Background: a telescopic boom carries a stiff cable tube beneath it. The tube slides in and out of a sheet-metal box through the box's end wall, and this part guides it there.

Heights are below the boom's axis.

- Tube: bare aluminium, 18 mm outside, centre at 50 mm, sliding 200 mm at 8 mm/s. Side load under 10 N.
- Wall: 1.52 mm aluminium with a notch 26 mm wide, open at the top. The notch ends at 71 mm, with 12 mm corner radii.
- The boom's flat underside closes the notch at 35 mm once the box is fitted.
- Inside the box, a clamp on the tube comes within 22 mm of the wall.
- The tube must not scrape on metal or shed paint above a patient. No grease.
- Needed: 100 a year.

The open notch and the boom above it can hold this part without any fastener. It slides down into the notch, and the boom's underside then shuts it in with 0.3 mm to spare.

A groove 1.92 mm wide takes the 1.52 mm wall. Rims reach 2.5 mm past the notch on both faces. The bore is 19 mm, so the 18 mm tube runs free even if box and boom do not line up perfectly, and a 0.8 mm chamfer eases its outer mouth.

The part is 7.5 mm long, with only 2 mm inside the box, far from the clamp. PA12 slides dry on aluminium at this load. Printing it from powder forms groove, rims and bore in one piece; at 100 a year a mould with side cores would not pay. Tumbling smooths the bore.

The model, in CadQuery:

```python
"""Grommet. Slides into the cable box's notch, where the flange on the boom tube's end shuts it in, and guides the trunk tube.
Y is up from the boom's axis; Z runs outward from the wall's inner face."""

import cadquery as cq

GA16 = 1.52
BOOM_TUBES = (70, 60, 50)
GROMMET_Z = -58
TRUNK_TUBE_Y = -50
GROMMET_W, GROMMET_RIM, GROMMET_LIPS, GROMMET_BORE, GROMMET_PLAY = 26, 2.5, (2, 4), 19, 0.2


def grommet_notch(grow, start, end):
    """The outline of the notch in the cable box's end wall: round below, and open toward the boom tube."""
    half, top = GROMMET_W / 2 + grow, -BOOM_TUBES[0] / 2 - 0.3
    return (
        cq.Workplane("XY", origin=(0, 0, start))
        .polyline([(-half, top), (-half, GROMMET_Z - half), (half, GROMMET_Z - half), (half, top)])
        .close()
        .extrude(end - start)
        .edges("|Z")
        .edges("<Y")
        .fillet(half - 1)
    )


back, front = -GROMMET_LIPS[0], GA16 + GROMMET_LIPS[1]
lead = 0.8

result = (
    grommet_notch(-GROMMET_PLAY, back, front)
    .union(grommet_notch(GROMMET_RIM, back, -GROMMET_PLAY))
    .union(grommet_notch(GROMMET_RIM, GA16 + GROMMET_PLAY, front))
    .faces(">Z")
    .workplane(origin=(0, TRUNK_TUBE_Y, front))
    .cskHole(GROMMET_BORE, GROMMET_BORE + 2 * lead, 90)
)
```
